- Lets an M5 bolt be tightened hard through a thin tube and a rubber pad without crushing them.
- Tube: 18 mm outside, 1.5 mm wall, level, with a 7.6 mm upright hole through both walls.
- On top of it lies a rubber pad with a 7.5 mm hole. Above that comes a metal face, 23.7 mm over the tube's underside, which the bolt draws down; that distance must come out the same every time.
- The bolt enters from below; its head is 8.5 mm across.
- When a tank above rebounds from a landing, it pulls upward with 170 N, and the tube must hold it.
- Wet with crop spray; 600 needed a year.

The bolt needs a solid path from its head to the metal face, so this is a distance sleeve. From flange to end it measures 23.72 mm, which sets the gap and with it the squeeze on the pad.

Outside it is 7.5 mm, 0.1 under the tube's holes, and the 5.3 mm bore clears the M5 bolt. That leaves a 1.1 mm wall and 22 mm² to carry the clamping.

With a plain sleeve, only the rim of the bolt's head would catch the tube when the tank lifts, 0.45 mm beyond the hole on either side. The lower end therefore has a flange, 12 mm across and 1.5 mm thick, which bears under the tube and seats the bolt's head. At 170 N its root sees 170 / (3.14 x 7.5 x 1.5) = 5 MPa in shear on average. But the tube is round, and the flat flange touches it only along its lowest line, for 2.2 mm on either side of the hole. Each side takes 85 N, about 1.2 mm out from the root. If a strip 2.4 mm wide carries that, it bends with 6 x 85 x 1.2 / (2.4 x 1.5²) = 113 MPa, under half of the 240 MPa at which 6061-T6 yields.

It is turned and drilled from 6061 bar, parted off, and the flange is faced.

The model, in FreeCAD:

```python
"""Tank sleeve. Through cross tube and saddle: the tank's bolt is tightened on it, and crushes neither."""

import FreeCAD as App
import Part
from FreeCAD import Vector

PLATE_T = 2.28
TUBE_D = 18
CROSS_Z = 213
LEDGE_Z = 240
LUG_T = 10
SLEEVE_D, SLEEVE_BORE, SLEEVE_FLANGE_D, SLEEVE_FLANGE_T = 7.5, 5.3, 12, 1.5
SADDLE_Z = LEDGE_Z - LUG_T - PLATE_T

SLEEVE_Z = CROSS_Z - TUBE_D / 2
SLEEVE_L = SADDLE_Z - SLEEVE_Z

sleeve = Part.makeCylinder(SLEEVE_D / 2, SLEEVE_L)
flange = Part.makeCylinder(SLEEVE_FLANGE_D / 2, SLEEVE_FLANGE_T, Vector(0, 0, -SLEEVE_FLANGE_T))
bore = Part.makeCylinder(SLEEVE_BORE / 2, SLEEVE_L + SLEEVE_FLANGE_T + 2, Vector(0, 0, -SLEEVE_FLANGE_T - 1))

result = sleeve.fuse(flange).cut(bore).removeSplitter()
Part.show(result)
```
